- Joins the positive side of a mobile robot's 48 V supply: two fuses and two contactors.
- Four M6 studs in one row, all at one height, at 0, 52, 95 and 127 mm from the first.
- Current: 60 A lasting, limited by the main fuse. Charging brings 54.75 V.
- Serrated flange nuts, 14.2 mm across, clamp it. On the stud at 52 mm, the M6 ring terminal of the charge socket's 50 A lead lies between nut and bar.
- A second row of studs runs parallel, 24 mm away, with the same nuts and another conductor up to 16 mm wide. It is at a different potential when the contactors are open.
- The next stud in the first row is 52 mm before the first one and must stay separate.
- Closed bay, some dust, vibration from driving.
- 300 a year.

Four studs in a line at one height need only a flat bar. Copper 3 mm thick is laser cut to 147 x 16 mm and tumbled to take off the burr.

The width comes from the nuts and the neighbours. At 16 mm the whole 14.2 mm flange bears on the bar at the three studs without a ring terminal, and 8 mm of air remain to the conductor on the second row. That is ample at 55 V.

The current decides little. At a hole, (16 - 6.6) x 3 = 28 mm² are left, so 60 A is 2.1 A/mm². Over its length the bar drops about 3 mV.

The holes are 6.6 mm, which takes up small errors between four separately mounted units without straining their studs. The bar runs 10 mm past the end studs, and its corners have a 3 mm radius.

The model, in build123d:

```python
"""Plus bar."""

from build123d import *

FREE = {3: 3.4, 4: 4.5, 5: 5.5, 6: 6.6, 8: 9, 10: 11, 12: 13.5}  # clearance holes
BUS_T = 3
ROW_X = (135, 103, 60, 8, -44, -87, -119)  # control fuse, main fuse, charge contactor, two stop contactors, two drive fuses
CUT = Mode.SUBTRACT


def rect(x0, x1, y0, y1, r=0, mode=Mode.ADD):
    """A rectangle by its edges, in the open sketch."""
    with Locations(((x0 + x1) / 2, (y0 + y1) / 2)):
        if r:
            RectangleRounded(abs(x1 - x0), abs(y1 - y0), r, mode=mode)
        else:
            Rectangle(abs(x1 - x0), abs(y1 - y0), mode=mode)


def holes(spots, d):
    """Round holes in the open sketch."""
    with Locations(*spots):
        Circle(d / 2, mode=CUT)


studs = ROW_X[:4]

with BuildPart() as bar:
    with BuildSketch():
        rect(-10, studs[0] - studs[-1] + 10, -8, 8, 3)
        holes([(x - studs[-1], 0) for x in studs], FREE[6])
    extrude(amount=BUS_T)

result = bar.part
```
